Turning either of two knobs moves a microscope slide by rack and pinion, and this shaft joins them. Positions are from the pinion's middle. The pinion, of free-cutting steel, has an 8 mm bore, is 9 mm wide and measures 11.6 mm across the roots of its teeth; sleeves of 8 mm bore carry the shaft from 22 to 64 mm on the left and from 22 to 39 mm on the right. The left knob starts at 64.5 mm and has an 8 mm bore, 9.5 mm deep; an M4 set screw 6 mm inside holds it on the shaft. The right knob starts at 39.5 mm, is tapped M8x0.75 for 6 mm and bored 5.5 mm deeper; screwing it inwards squeezes friction washers between knobs and sleeves with about 100 N, and its set screw then locks it 8.5 mm inside. The microscope weighs 15 N, besides the slide. 150 shafts a year.

The shaft is in tension between two knobs and also has to turn freely, so it needs three different fits at a nominal 8 mm.

The journals are ground to 7.96 mm and run in the sleeves with 0.04 mm of play. In the middle, a band 9 mm wide is ground to 8.015 mm, 0.015 mm over the pinion's bore, and the pinion is pressed on it. A seat of 8.04 mm would be too tight: 0.04 mm on 8 mm strains the pinion's 1.8 mm wall to about 740 MPa by elastic sum, and its steel yields at about 400 MPa. With 0.015 mm the stress is about 280 MPa, and the joint still passes about 9 Nm, where the microscope asks for 0.1 Nm. No key or pin is needed.

At the right end a 5 mm length of M8x0.75 thread starts at 39 mm, behind a short undercut. The fine pitch lets the friction be set gently. Beyond it a plain tip, 6 mm across and 6 mm long, runs from 44 to 50 mm. The knob's set screw lands there, at 48 mm, and can't bruise the thread.

The left end reaches 73.5 mm, 9 mm into its knob, and takes that knob's set screw at 70.5 mm. I turn it from 10 mm bar of stainless 303 and grind the seats. It is passivated.

CAD program (CadQuery, mm):

```python
"""Focus shaft."""

import cadquery as cq

PRESS = 0.015  # on the diameter; 0.04 would make the pinion's thin wall yield
RUN = 0.04
FOCUS_W = 64
TENSION_THREAD = 5
TENSION_TIP = (6, 6)
FOCUS_SHAFT = 8
KNOB_GRIP = 9.5
PINION_W = 9
SLEEVE_REACH = (32, 7)


def turned(profile):
    """Revolves a profile of (diameter, z) about an upright axis."""
    points = [(d / 2, z) for d, z in profile]
    return cq.Workplane("XZ").polyline(points).close().revolve(360, (0, 0, 0), (0, 1, 0))


left, right = FOCUS_W / 2 + SLEEVE_REACH[0] + KNOB_GRIP, FOCUS_W / 2 + SLEEVE_REACH[1]
root, shoulder, (tip, reach) = FOCUS_SHAFT - 1.2, right + TENSION_THREAD, TENSION_TIP

shaft = (
    cq.Workplane("XY", origin=(0, 0, -left))
    .circle((FOCUS_SHAFT - RUN) / 2)
    .extrude(left + right - 1.5)
    .faces("<Z")
    .chamfer(0.5)
)
threaded_end = turned([
    (0, right - 1.5),
    (root, right - 1.5),
    (root, right),
    (FOCUS_SHAFT, right),
    (FOCUS_SHAFT, shoulder - 1),
    (tip, shoulder),
    (tip, shoulder + reach),
    (0, shoulder + reach),
])
pinion_seat = cq.Workplane("XY").circle((FOCUS_SHAFT + PRESS) / 2).extrude(PINION_W / 2, both=True)

result = shaft.union(threaded_end).union(pinion_seat)
```
